A satellite antenna of 150 g and 100 mm diameter has to look over a battery box on an aircraft's deck. The box rises 92 mm above the deck plate, and its side is 106 mm from the antenna's axis. The antenna has a female 5/8-11 thread 20 mm deep, and its centre of mass lies about 20 mm above its seat. The deck is a 3 mm plate with a 9 mm hole, through which an M8 screw comes from below. The hole is in an ear of that aluminium plate, 35 mm outside the wall that carries it; the ear narrows from 92 mm at the wall to 28 mm at its tip, 52 mm out. Propeller blades shake the aircraft at up to 120 Hz, outdoors in salt air. Eighty posts are needed a year.

Height and stiffness decide this post. A seat 108 mm above the deck puts the antenna's underside 16 mm over the box.

I turn it from 6061-T6 bar, 25 mm in diameter. With the antenna on top the post itself would swing at about 500 Hz, well above the blades' 120 Hz; a 12 mm bar would come out near 125 Hz, right on them. The deck plate under it is far softer. Between wall and foot some 22 mm of the ear bends, about 78 mm wide on average: 69,000 x 78 x 3³ / 12 / 22 gives 550 N m per radian. Post and antenna have 0.0031 kg m² about the foot, so on the bare ear they would sway at about 67 Hz at best, inside the blades' range, and no thicker post cures that.

So I ask the fuselage's designer for an aluminium angle under each ear, 10 mm thick, 40 mm wide to fit between the lugs on the wall's top edge, and about 0.11 kg. It reaches 50 mm out under the ear, with a 9 mm hole for the M8 screw, and 60 mm down the wall. Two M5 screws hold it there, in tapped holes in the wall's middle rib, the lower one 50 mm below the deck plate; they are tightened once the deck is down. When the antenna sways outward, three things bend:

- the angle's shelf: 69,000 x 40 x 10³ / 12 / 22 gives 10,400 N m per radian;
- its leg, between the deck and the lower screw: 3 x 69,000 x 40 x 10³ / 12 / 50 gives 13,800;
- the wall's rib, 14 mm wide, 10 mm thick and 96 mm high: 3 x 69,000 x 14 x 10³ / 12 x 96 / 46² gives 11,000.

One after the other they leave about 3850 N m per radian, and with the post's own bending about 165 Hz. Sideways the wall is loaded in its own plane and the shelf only twists, at about 13,000 N m per radian. The M8 screw is 30 mm long: 13 mm pass through angle and deck, and 17 mm hold in the post. No post is fitted without its angle, which the model below still lacks. A tap on the mounted antenna must then show that it rings above 120 Hz in both directions. The diameter also leaves a shoulder some 4 mm wide round the 5/8-11 thread for the antenna to seat on.

The threaded end is 18 mm long, so it doesn't bottom in the antenna. A 12.4 mm neck below the thread gives the tool room to run out and lets the antenna screw down fully. The foot is tapped M8, 20 mm deep. I leave the post solid for simple turning, at about 0.15 kg each. It is painted.

The part in CadQuery (millimetres):

```python
"""Antenna post."""

import cadquery as cq

PITCH = {2.5: 0.45, 3: 0.5, 4: 0.7, 5: 0.8, 6: 1, 8: 1.25, 10: 1.5}
GNSS_POST_H = 108
SURVEY_THREAD = (15.875, 2.309)  # 5/8-11 UNC, the survey antenna's standard


def lathe(profile):
    """Revolves (radius, z) about z."""
    return cq.Workplane("XZ").polyline(profile).close().revolve(360, (0, 0), (0, 1))


def tapped(m, depth):
    """Blind tapped holes: the drill runs three pitches deeper than the thread."""
    core, floor = (m - PITCH[m]) / 2, depth + 3 * PITCH[m]
    return lathe([(0, 0), (m / 2, 0), (m / 2, depth), (core, depth), (core, floor), (0, floor + 0.36 * core)])


GNSS_POST_PROFILE = [(0, 0), (12, 0), (12.5, 0.5), (12.5, GNSS_POST_H - 0.5), (12, GNSS_POST_H), (6.2, GNSS_POST_H), (6.2, GNSS_POST_H + 5), (SURVEY_THREAD[0] / 2, GNSS_POST_H + 5),
                     (SURVEY_THREAD[0] / 2, GNSS_POST_H + 16.5), (6.4, GNSS_POST_H + 18), (0, GNSS_POST_H + 18)]

result = lathe(GNSS_POST_PROFILE).cut(tapped(8, 20))
```
